One side of a welding robot's forearm holds a belt drive that needs a removable cover against spatter and hose water. Datum: pulley axis on the forearm's mid-plane; x toward the elbow, z up, distances outward from the mid-plane; mm.
- Joint: rim at 77, with a 1 mm gasket. Outline: arc of 53 about the datum, then corners (258, 8), (367, −40), (367, 99), (205, 106) with radii 150, 22, 22, 500.
- Nine M4 threads: (−46, 8), (28, 56), (130, 80.5), (290, 95.5), (360.5, 30), (330, −19), (235, 6.5), (120, −18), (34, −38).
- Inside: belt radius 23.3 at the datum and 17 at (323, 68); the pulley's hub, 20 across, ends at 97.5.
- Nothing beyond 115.
- Carries no load but knocks. 800 a year.

Hot spatter rules out thin plastic, and knocks call for some wall. An A356 sand casting suits 800 a year and needs one faced joint, drilled holes and milled notches for the screws.

The shell follows the rim's outline. Its roof is 4 mm thick, with the inside at 99 mm, which clears the pulley's hub by 1.5 mm. The outside is at 103 mm, well within the limit. The sides are about 4.3 mm thick and lean in by 0.1 per mm, so the pattern draws easily. A large rounding at the edge sheds spatter and slides off jigs.

A boss stands at each of the nine screws. Notches open to the side bring the heads down to 86 mm, so 8 mm of metal is clamped and short M4 × 16 screws are enough. The heads stay below the cover's face. Paint finishes the outside.

The part in CadQuery (millimetres):

```python
"""J6 belt cover.

The origin is the brief's datum, and outward is -y.
"""

import math
import cadquery as cq


def polar(radius, angle, about=(0, 0)):
    return about[0] + radius * math.cos(math.radians(angle)), about[1] + radius * math.sin(math.radians(angle))


CLEAR = {3: 3.4, 4: 4.5, 5: 5.5, 6: 6.6, 8: 9, 10: 11, 12: 12.5, 14: 15.5, 16: 17.5}
STOCK = 3  # on machined faces of castings
GASKET_T = 1
BEAM = [(0, 0, 53), (258, 8, 150), (367, -40, 22), (367, 99, 22), (205, 106, 500)]  # a circle, then rounded corners
BEAM_Y = 77
COVER_Y = 103
COVER_SEAT_Y = 86
BEAM_SCREWS = [(-46, 8), (28, 56), (130, 80.5), (290, 95.5), (360.5, 30), (330, -19), (235, 6.5), (120, -18), (34, -38)]
BEAM_NOTCHES = [170, 104, 104, 88, 0, -114, -80, -77, -77]


def headings(circles):
    """The direction of the tangent from each circle to the next."""
    return [math.atan2(b[1] - a[1], b[0] - a[0]) - math.asin((b[2] - a[2]) / math.dist(a[:2], b[:2])) for a, b in zip(circles, circles[1:] + circles[:1])]


def arcs(nodes, inset=0.0):
    """An outline as (start, middle, end) for each node; straight lines join them."""
    heads, out = headings([nodes[0]] + [(u, v, 0) for u, v, r in nodes[1:]]), []
    for i, (u, v, r) in enumerate(nodes):
        before, after = heads[i - 1], heads[i]
        turn = (after - before) % math.tau
        if i > 0:
            turn = math.remainder(turn, math.tau)
            r = math.copysign(r, turn)  # a hollow curve has a negative radius
            u, v = polar(r / math.cos(turn / 2), math.degrees(before + turn / 2) + 90, (u, v))
        out.append([polar(r - inset, math.degrees(before + turn * f) - 90, (u, v)) for f in (0, 0.5, 1)])
    return out


def outward(level):
    """The workplane at that distance outward, with x and z as its axes."""
    return cq.Workplane("XZ").workplane(offset=level)


def outline(nodes, level, inset=0.0):
    parts = arcs(nodes, inset)
    wire = outward(level).moveTo(*parts[0][0]).threePointArc(*parts[0][1:])
    for start, middle, end in parts[1:]:
        wire = wire.lineTo(*start).threePointArc(middle, end)
    return wire.close().val()


def drafted(nodes, parting, end, inset, edge, slope):
    """A pad that narrows from the parting toward its end, where its edges are rounded."""
    wires = [outline(nodes, parting, inset), outline(nodes, end, inset + slope * (end - parting))]
    pad = cq.Workplane(obj=cq.Solid.makeLoft(wires, True))
    return pad.faces("<Y").edges().fillet(edge)


joint = BEAM_Y + GASKET_T
mouth = joint - STOCK
floor = COVER_Y - 4

body = drafted(BEAM, mouth, COVER_Y, inset=0, edge=14, slope=0.1)

# The belt's room, which leaves a boss at each screw
bosses = outward(2 * mouth - floor).pushPoints(BEAM_SCREWS).circle(14 / 2).extrude(3 * (floor - mouth), taper=-1.5)
room = drafted(BEAM, mouth, floor, inset=4.3, edge=10, slope=0.1).cut(bosses)
cover = body.cut(room)

# joint face
cover = cover.cut(outward(mouth - 0.5).center(157.5, 25).rect(425, 160).extrude(STOCK + 0.5))

# screw holes
cover = cover.cut(outward(joint - 0.5).pushPoints(BEAM_SCREWS).circle(CLEAR[4] / 2).extrude(10))

# recesses for the screws' heads, open to the side
for screw, angle in zip(BEAM_SCREWS, BEAM_NOTCHES):
    notch = (
        outward(COVER_SEAT_Y)
        .pushPoints([polar(4.5, angle, screw)])
        .slot2D(18, 9, angle)
        .extrude(COVER_Y - COVER_SEAT_Y + 0.5)
    )
    cover = cover.cut(notch)

result = cover
```
